After its magnets are bonded on, a motor's rotor has to be balanced by taking metal away at both ends. Neither magnets nor drum may be drilled, so each end needs a piece that can be. It also closes off the row of magnets and must not lead their field from pole to pole.

The rotor's drum has a hub 39 mm across that stands 2 mm out past the magnets. The magnets' ends lie between 53.5 and 61.5 mm diameter, and the finished rotor measures 62 mm. Fixed screw heads stand 3.1 mm from the magnets' ends.

Allow for 30 g mm of correction at each end. The rotor runs at 3000 r/min and up to 130 C. Two per rotor, 40,000 a year.

The piece must be heavy, easy to drill and non-magnetic. Brass is all three; steel would short the magnets' field, and aluminium weighs a third as much for the same hole. A flat ring stamped in one stroke will do, held by epoxy.

It is 2 mm thick, flush with the hub, and so stays 1.1 mm clear of the screw heads. The 39.2 mm hole leaves 0.1 mm all round for the epoxy. At 60 mm outside it covers most of the magnets' ends, yet lies 1 mm inside the rotor's surface.

A flat-bottomed hole 6 mm across and 1.5 mm deep takes out 0.36 g. At radius 25 that is 9 g mm. Four side by side correct about 34 g mm, and 0.5 mm of brass still covers what lies behind. They must be sunk with a flat end mill: an ordinary drill's point is 1.8 mm long, and at that depth would run 1.3 mm into the drum.

The model, in FreeCAD:

```python
"""Balance ring 110."""

import FreeCAD as App
import Part
from FreeCAD import Vector

RING_THICK = 2


class Frame:
    """The sizes of one motor."""

    def __init__(self, rotor, drum_bore):
        self.rotor = rotor
        self.drum_bore = drum_bore  # its seat is the front bearing's shoulder, and no smaller than that asks

    drum_hub = property(lambda m: m.drum_bore + 12)


F110 = Frame(rotor=62, drum_bore=27)


def ring_sizes(m):
    """Outside and inside diameter, with room for the epoxy."""
    return m.rotor - 2, m.drum_hub + 0.2


m = F110

outside, inside = ring_sizes(m)
ring = Part.makeCylinder(outside / 2, RING_THICK)
ring = ring.cut(Part.makeCylinder(inside / 2, RING_THICK + 2, Vector(0, 0, -1)))

result = ring
Part.show(result)
```
